Both sides of a forced-air load bank need a removable skin that lets in cooling air: 120 panels a year.

The frame opening is 800 deep and 1800 high; the panel lies flush in it. Measure from the opening's front edge and mid-height. Welded clips back the panel and reach 30 in from the edges. Six take an M5 screw each: at 15 and 785, heights ±735, and at 400, heights ±885. They can sit a millimetre or so off.

Three fans, at heights 0 and ±584, draw 1.1 m³/s through each side. Air must enter ahead of a bulkhead at 320. Behind each inlet goes a mesh, 295 wide, 564 high and 67% open.

Heat shield edges stand 16 behind the outer face. The frame carries the cabinet; the panel sees a hand's push of about 200 N. It must be earthed and leave no gap that passes a 12.5 mm ball. Halls reach 45 °C.

Air sets the openings. Three windows of 244 x 528, one level with each fan, give 0.39 m² a side, or 0.26 m² through the mesh, so the air enters at 1.1 / 0.26 = 4.2 m/s. They end 25 mm ahead of the bulkhead, and 56 mm of sheet is left between them for the meshes' welds.

The frame does the carrying, so 1.5 mm DC01 is enough. At 120 a year I laser cut and fold it, with no press tool. All four edges are folded back 15 mm, which stiffens them against a push and stays 1 mm short of the heat shields.

At 796 x 1796 the panel has a 2 mm gap all round, far too narrow for the ball. Its six holes are 8 mm for M5 screws with flanged heads, which gives 1.5 mm of float for clips that sit off their place.

Windows and holes are symmetrical about mid-height, so the same panel turned over fits the other side. It is powder coated with its meshes, but the screw seats stay bare to earth it.

The model, in OpenSCAD:

```openscad
// Side panel. The origin is the middle of its outer face, 400 behind the opening's front edge
// and at mid-height; x points to the rear, y up and z outward. WINDOW_Y lies along x, CLIP_ZS along y.

$fn = 96;

SKIN = 1.5;
PLATE = 2;
FLOAT_HOLE = 8;  // for M5 screws into the welded frame, under a flange or washer: 1.5 of float each way
DEPTH = 900;
HEIGHT = 1900;
TUBE = 50;
OPEN_D = DEPTH - 2 * TUBE;
OPEN_H = HEIGHT - 2 * TUBE;
TIER = 584;
TIERS = row(3, TIER);
GAP = 2;
FOLD = 15;
SCREW_IN = 15;
PANEL_D = OPEN_D - 2 * GAP;
PANEL_H = OPEN_H - 2 * GAP;
CLIP_ZS = both(735);
WINDOW_Y = -227;
WINDOW_W = 244;
WINDOW_H = 528;
WINDOW_R = 25;
eps = 0.1;

function both(v) = [-v, v];
function grid(us, vs) = [for (v = vs, u = us) [u, v]];
function row(count, pitch, middle = 0) =
    [for (k = [0 : count - 1]) middle + (k - (count - 1) / 2) * pitch];

// Inside: one punch, of radius 2, folds all sheet up to 2 thick.
function bend_radius(t) = max(t, PLATE);
function setback(t) = bend_radius(t) + t;

function panel_screws(width) = concat(
    grid(both(width / 2 - SCREW_IN), CLIP_ZS),
    grid([0], both(OPEN_H / 2 - SCREW_IN))
);

// Points of a quarter circle, from angle a to angle b.
function arc(centre, r, a, b, n = $fn / 4) =
    [for (i = [0 : n]) let (q = a + (b - a) * i / n) centre + r * [cos(q), sin(q)]];

module rounded_rectangle(w, h, r) {
    offset(r = r) square([w - 2 * r, h - 2 * r], center = true);
}

module holes(d, at, start = -10, end = 10) {
    for (p = at)
        translate([p[0], p[1], start]) cylinder(d = d, h = end - start);
}

// Folds the +x edge of a sheet that lies under z = 0 down; reach is to the outer face.
module flange(reach, length, depth, t) {
    centre = [reach - setback(t), -setback(t)];
    rotate([90, 0, 0])
        linear_extrude(length, center = true)
            polygon(concat(
                [[reach - setback(t) - t, 0]],
                arc(centre, setback(t), 90, 0),
                [[reach, -depth], [reach - t, -depth]],
                arc(centre, bend_radius(t), 0, 90),
                [[reach - setback(t) - t, -t]]
            ));
}

// A panel with all four edges folded down.
module pan(w, h, depth) {
    bends = 2 * setback(SKIN);
    translate([-(w - bends) / 2, -(h - bends) / 2, -SKIN])
        cube([w - bends, h - bends, SKIN]);
    for (a = [0, 180])
        rotate([0, 0, a]) flange(w / 2, h - bends, depth, SKIN);
    for (a = [90, 270])
        rotate([0, 0, a]) flange(h / 2, w - bends, depth, SKIN);
}

difference() {
    pan(PANEL_D, PANEL_H, FOLD);
    for (p = grid([WINDOW_Y], TIERS))
        translate([p[0], p[1], -SKIN - eps])
            linear_extrude(SKIN + 2 * eps)
                rounded_rectangle(WINDOW_W, WINDOW_H, WINDOW_R);
    holes(FLOAT_HOLE, panel_screws(OPEN_D));
}
```
